- The face to which users of a rented 10 kg robot bolt their grippers. Tools are changed often and not always with care.
- Outer face: ISO 9409-1-50-4-M6, so a 63 mm rim, a 31.5 mm centring bore, four M6 on a 50 mm circle and a 6 mm dowel hole on the same circle.
- Inner side: the last reducer's 40 mm output, with six M4 threads on a 22 mm circle. Its face is 14 mm behind the outer face. The reducer's fixed case, 62 mm across, begins 18 mm behind the outer face.
- Loads: 23 N m about the axis, about 30 N m of tilt.
- The last axis needs a visible zero position. The fixed wrist has a 6 mm groove for it in its end, 20 mm behind the outer face.
- Quantity: 400 a year.

Repeated tool changes wear threads, so I choose C45 steel over aluminium. The M6 threads are 10 mm deep, which is enough, and they end there for the reason given below. The flange is turned from bar, with rim and centring bore cut in one chucking so that they run true to each other. It is then drilled, tapped, tumbled and blackened.

A 2.5 mm recess in the back centres it on the reducer's output. The centring bore is 10 mm deep, which leaves a 4 mm web for the six M4 screws. Their heads reach 29 mm across, so they sit inside the 31.5 mm bore and below the tool's face. The 23 N m put 23 / 0.011 / 6 = 350 N on each.

The back clears the fixed case by 1.5 mm. A user's screw that came out behind the flange by more than this would jam the axis, and so would a dowel pin that slipped through. With holes open at the back, only the users' care would prevent this, so they end inside the flange: the M6 threads 10 mm deep, in holes drilled 13 mm deep, and the dowel hole 10 mm deep. The drill's point leaves 2 mm of steel behind the threads, and 10 mm of thread in C45 still hold more than an M6 screw bears. The screws' length must be limited all the same: one that reaches more than 10 mm into the flange binds at the thread's end and leaves the gripper loose. A 6 mm groove in the rim, opposite the dowel hole, marks zero.

The model, in CadQuery:

```python
"""Tool flange."""

import cadquery as cq

LEAD_IN = 0.5  # chamfer of bores and spigots
M4_CLEAR = 4.5
M6, M6_PITCH, M6_DRILL = 6, 1, 5
MARK_W, MARK_RUN = 6, 13  # zero marks: a groove on each side of a joint; a 6 mm gauge drops into both at zero only
J6_MARK_R = 29.5
J6_OUTPUT = 40
J6_OUTPUT_PCD, J6_OUTPUT_N = 22, 6
J6_OUTPUT_BORE = 12
OUTPUT_SEAT = 2.5
TOOL_D, TOOL_BORE, TOOL_BORE_H, TOOL_T, TOOL_PCD, TOOL_N, TOOL_START, TOOL_DOWEL = 63, 31.5, 10, 16.5, 50, 4, 45, 6  # ISO 9409-1-50-4-M6
TOOL_HOLE_DEPTH = 10  # of the user's threads and dowel hole, which end inside the flange, so that no screw or pin reaches the fixed case

# the turned piece, as (radius, z) points
outer, seat, bore, recess = TOOL_D / 2, J6_OUTPUT / 2, J6_OUTPUT_BORE / 2, TOOL_BORE / 2
seat_z = OUTPUT_SEAT - TOOL_T
flange = (
    cq.Workplane("XZ")
    .polyline([
        (outer - LEAD_IN, -TOOL_T),
        (outer, -TOOL_T + LEAD_IN),
        (outer, -LEAD_IN),
        (outer - LEAD_IN, 0),
        (recess + LEAD_IN, 0),
        (recess, -LEAD_IN),
        (recess, -TOOL_BORE_H),
        (bore + LEAD_IN, -TOOL_BORE_H),
        (bore, -TOOL_BORE_H - LEAD_IN),
        (bore, seat_z + LEAD_IN),
        (bore + LEAD_IN, seat_z),
        (seat, seat_z),
        (seat, -TOOL_T + LEAD_IN),
        (seat + LEAD_IN, -TOOL_T),
    ])
    .close()
    .revolve(360, (0, 0, 0), (0, 1, 0))
)

# screw holes to the J6 output
output_holes = (
    cq.Workplane("XY", origin=(0, 0, -TOOL_BORE_H))
    .polarArray(J6_OUTPUT_PCD / 2, 0, 360, J6_OUTPUT_N)
    .circle(M4_CLEAR / 2)
    .extrude(-TOOL_T)
)
flange = flange.cut(output_holes)

# dowel hole
dowel_hole = cq.Workplane("XY").center(TOOL_PCD / 2, 0).circle(TOOL_DOWEL / 2).extrude(-TOOL_HOLE_DEPTH)
flange = flange.cut(dowel_hole)

# tapped holes; blind ones are drilled three pitches deeper and end in the drill's point
core = M6_DRILL / 2
drilled_depth = TOOL_HOLE_DEPTH + 3 * M6_PITCH
tap = (
    cq.Workplane("XZ")
    .polyline([
        (0, 0),
        (M6 / 2, 0),
        (M6 / 2, -TOOL_HOLE_DEPTH),
        (core, -TOOL_HOLE_DEPTH),
        (core, -drilled_depth),
        (0, -drilled_depth - 0.6 * core),
    ])
    .close()
    .revolve(360, (0, 0, 0), (0, 1, 0))
    .val()
)
tool_taps = (
    cq.Workplane("XY")
    .polarArray(TOOL_PCD / 2, TOOL_START, 360, TOOL_N)
    .eachpoint(lambda loc: tap.moved(loc))
)
flange = flange.cut(tool_taps)

# zero mark
zero_mark = (
    cq.Workplane("XY")
    .center(-J6_MARK_R - MARK_RUN / 2, 0)
    .slot2D(MARK_RUN + MARK_W, MARK_W)
    .extrude(-(TOOL_T + 1))
)
flange = flange.cut(zero_mark)

result = flange
```
